The rear of a robot's base has a machined upright face with a window 116 mm wide and 48 mm high, corners of 5 mm radius, through which the wiring is reached. A 5 mm thick aluminium plate, 138 × 68 mm with 4 mm corners, carries the main connector and closes the window; with the plate's centre as datum, the window's centre lies 2 mm higher and four M4 screws stand at the corners of a 126 × 56 mm rectangle. This part seals the plate to the face against dust and splashes (IP54), must survive being opened for battery changes, and is needed 200 times a year.

The plate is stiff and has only four screws, so a soft flat frame is the simplest seal. Nitrile sheet of 1.2 mm is cut by laser to the plate's outline and the window's opening.

Because the window sits 2 mm high, the frame is 8 mm wide above, 12 mm below and 11 mm at the sides. The 4.2 mm holes let the M4 screws pass without dragging the rubber. Each keeps 3.9 mm to the outer edges and at least 5 mm to the window's rounded corner, so the seal is unbroken round every screw.

The screws are turned down until the sheet is 1 mm thick. That squeeze of 17% takes up small unevenness, and the frame lifts off whole when the plate is opened.

CAD program (CadQuery, mm):

```python
"""Box gasket."""

import cadquery as cq

GASKET = 1.2
BOX_HALF = 70
BOX_WINDOW = (-58, 58, 28, 76)
BOX_PANEL = (2 * BOX_HALF - 2, 68, 4)


def panel(wide, high, r, u=0.0, v=0.0):
    return (
        cq.Workplane("XY", origin=(u, v, 0))
        .rect(wide, high)
        .extrude(GASKET)
        .edges("|Z")
        .fillet(r)
    )


window = panel(BOX_WINDOW[1] - BOX_WINDOW[0], BOX_WINDOW[3] - BOX_WINDOW[2], 5, 0, 2)

holes = (
    cq.Workplane("XY")
    .rect(126, 56, forConstruction=True)
    .vertices()
    .circle(4.2 / 2)
    .extrude(GASKET)
)

result = panel(*BOX_PANEL).cut(window).cut(holes)
```
